The middle phase of a three-phase busway switch needs a link between its stab and its switch contact, for 600 A continuous at 240 V in a 40 °C room. Both neighbours are copper plates whose faces lie in one plane and have M10 bolt holes 81 mm apart; from the contact's hole, with x toward the stab, the contact plate is free from x = -17, where insulating blocks end, to x = 20, and the stab is 48 mm wide about its hole, each with a flat 50 mm high. Bolt ends of the next phase stand 35 mm out from that plane, and 19 mm of air must remain to the link's own bolt heads, which with their washers are 8.4 mm high; the yearly need is 400.

Since both faces lie in one plane, a straight flat bar does the job. It is laser-cut from copper ETP, with no bends, and silver plated for the two bolted laps.

The thickness is held between heat and clearance. At 50 x 6.35 mm the current density is 600 / 317.5 = 1.9 A/mm², and the 81 mm between the bolts gives off about 2 W with the copper at 80 °C. On top of the bar come 8.4 mm of washer and bolt head, so 35 - 6.35 - 8.4 leaves 20 mm to the next phase. A 10 mm bar would run cooler but leave under 17 mm, where 19 is required.

The length is 121 mm. One end stops 1 mm from the insulating blocks and the other is flush with the stab's far edge, so the laps use all the free face, 36 and 48 mm long. The 11 mm holes give M10 bolts some play for the positions of the two plates.

CAD program (OpenSCAD, mm):

```openscad
// Middle bar. x runs toward the stab from the axis of the switch's shaft, so the contact's hole is at x = 146.
// y = 0 is the line through both holes; the face that lies on the two plates is z = -BAR / 2.

$fn = 96;

STAB_X = 971;
STAB_W = 48;
AXIS_X = 744;
BAR = 6.35;
ROOT = -53;
POST_TOP = -3;
LAP_X = 146;

LINE_X = [LAP_X - 16, STAB_X - AXIS_X + STAB_W / 2];
LINE_W = POST_TOP - ROOT;
LINE_BOLTS = [[LAP_X, 0], [STAB_X - AXIS_X, 0]];

// A rectangle between its edges.
module span(x0, x1, y0, y1) {
    translate([x0, y0])
        square([x1 - x0, y1 - y0]);
}

module circles(d, points) {
    for (p = points)
        translate(p)
            circle(d = d);
}

translate([0, 0, -BAR / 2 - BAR])
    linear_extrude(height = BAR)
        difference() {
            span(LINE_X[0], LINE_X[1], -LINE_W / 2, LINE_W / 2);
            circles(11, LINE_BOLTS);
        }
```
